Two runners carry a slide-in spreader on the flat bed of a utility vehicle; design one that serves either side. Take the rear face of the upright front post as datum: the runner butts against it. Toward the rear it ends under the hopper's floor, a flat sheet that rises forward at 30° and meets the level of the bed 724 mm behind the datum.

A 38.1 mm square post stands on the runner 300 mm behind the datum. Cross members of the same width meet its inner side 19 and 300 mm behind the datum, and bolt-down tabs sit on both sides at 134 mm. The loaded machine puts about 2,900 N on each runner, and an uneven bed may support it only near its ends. It is slid over the bed and stands in salt water. The yearly need is 400.

A square tube gives flat faces for everything that meets this runner: bed, posts, cross members and tabs. I take 38.1 mm, the width of the post that stands on it, with a 3 mm wall in S235.

The worst case is a bed that touches only the ends, with the whole 2,900 N at the middle. Over the 724 mm of its underside this bends the tube with 2,900 × 724 / 4 = 525 N m. On a section modulus of 4,250 mm³ that is about 124 MPa, little more than half the yield of 235 MPa.

The front end is sawn square for the post. The rear end is mitred to the floor's 30°, so the tube meets the sheet over its whole section and can be welded all round. That makes it 724 mm long below and 658 mm on top. Two saw cuts finish the piece, and it is powder coated with the frame. Sliding scrapes this coat off the underside, and there salt water will rust the steel; whenever the spreader comes off the bed, the underside must be brushed clean and painted again.

The model, in CadQuery:

```python
"""Rail. The origin is on the tube's axis, in the mitred rear end; z runs forward to the brief's datum at z = 691.3, and y points up."""

import cadquery as cq
from math import cos, radians, sin, tan


def way(angle):
    return cq.Vector(cos(radians(angle)), sin(radians(angle)))


def meet(p, a, q, b):
    """Where the line through p at angle a crosses the line through q at angle b."""
    return p + way(a) * ((q - p).dot(way(b + 90)) / way(a).dot(way(b + 90)))


SHEET = 3
FRONT = 963
SLOPE = 30
KNEE = cq.Vector(195, 253.5)
SLOPE_UNDER = KNEE - way(SLOPE + 90) * (SHEET / 2)
TUBE, TUBE_WALL, TUBE_RADIUS = 38.1, 3, 5
BED = 255  # the vehicle's bed
RAIL_Z = BED + TUBE / 2
RAIL_START, RAIL_END = meet(SLOPE_UNDER, SLOPE, cq.Vector(0, RAIL_Z), 0).x, FRONT - TUBE
length = RAIL_END - RAIL_START
start = 90 - SLOPE
size = TUBE

bore = (
    cq.Workplane("XY", origin=(0, 0, -size))
    .rect(size - 2 * TUBE_WALL, size - 2 * TUBE_WALL)
    .extrude(length + size)
    .edges("|Z")
    .fillet(TUBE_RADIUS - TUBE_WALL)
)

# the mitre at the start of the tube
rise = size * tan(radians(start))
mitre = (
    cq.Workplane("YZ")
    .polyline([(-size, -rise), (size, -rise), (size, rise)])
    .close()
    .extrude(size, both=True)
)

tube = (
    cq.Workplane("XY", origin=(0, 0, -size))
    .rect(size, size)
    .extrude(length + size)
    .edges("|Z")
    .fillet(TUBE_RADIUS)
    .cut(bore)
    .cut(mitre)
)

result = tube
```
